A thermal camera looks out through a germanium window, 32 mm across and 3 mm thick, and this part holds that window in its mount from behind. The mount's back face is 48 mm across, with a 32.4 mm pocket 4.2 mm deep and three M2.5 threads on a 40 mm circle. An O-ring of 1.5 mm cord lies at the pocket's floor and must stay squeezed to keep water out. The view through the mount is 26 mm wide and may not be narrowed. The camera's 25 mm lens barrel ends 2.8 mm behind the mount's back face. Germanium is brittle, so the pressure must be even. 200 a year.

The pocket already sets the squeeze: with the window flush, 1.2 mm is left for a 1.5 mm cord, a squeeze of 20 %. All the retainer has to do is lie flat on the mount and keep the window flush, so it is a plain flat ring. The screws pull it onto metal and can't overload the germanium.

Its bore is 28 mm. That laps the window by 2 mm all round and stays 1 mm outside the 26 mm view on every side. The outside matches the mount's 48 mm. Three 2.9 mm holes on the 40 mm circle lie well outside the pocket.

There is little depth to spend. At 1.5 mm the ring still clears the lens barrel by 1.3 mm. Stainless 304 is stiff enough at that thickness and needs no coating. It is laser-cut and tumbled, which takes off the burr that could otherwise chip the window.

CAD program (CadQuery, mm):

```python
"""Lens retainer."""

import cadquery as cq

CLEAR = {2.5: 2.9, 3: 3.4, 4: 4.5, 5: 5.5, 6: 6.6, 10: 10.5}  # clearance holes, ISO 273
SHEET = 1.5
LENS_THROAT = 26
LENS_SCREW_PCD = 40

ring = (
    cq.Workplane("XY")
    .circle(24)
    .circle(LENS_THROAT / 2 + 1)
    .polarArray(LENS_SCREW_PCD / 2, 90, 360, 3)
    .circle(CLEAR[2.5] / 2)
    .extrude(-SHEET)
)

result = ring
```
